Four upright rods link the frame of a free-standing trainer to its foot blocks. Heights are above the floor.

- At the top, each rod is welded into a 12.8 mm pocket. The pocket's floor is at 726 mm on the two side stands and at 762 mm on the two rear ones.
- At the bottom, each rod enters a block with a 12.8 mm bore, 45 mm deep. The bore's mouth is at 67 mm on the side stands and at 84 mm on the rear ones.
- A set screw in the block, 9 mm below the mouth, grips the rod. The block must be able to shift a little for levelling.
- At worst the machine leans on one stand with 350 N.
- 80 rods a year in all.

The pockets settle the diameter: 12.7 mm bar. What remains is the length, and whether the side and rear stands need different rods.

A side rod may end anywhere from the bore's floor at 22 mm up to just below the set screw at 58 mm. A rear rod has the same freedom from 39 to 75 mm. At 702 mm long, a side rod ends at about 24 mm and a rear rod at about 60 mm. Both are under their screws and off the bottom, so one length serves all four, and the blocks take up the difference.

Buckling is no concern. Even held at one end only, the rod stands π² × 210,000 × 1,277/(2 × 702)² = 1,340 N against 350.

It is solid 42CrMo4, sawn square, with no other machining. The plain end lets the block be set at any height.

The part in CadQuery (millimetres):

```python
"""Stand rod."""

import cadquery as cq

ROD = 12.7
STAND_L = 702

result = cq.Workplane("XY").circle(ROD / 2).extrude(STAND_L)
```
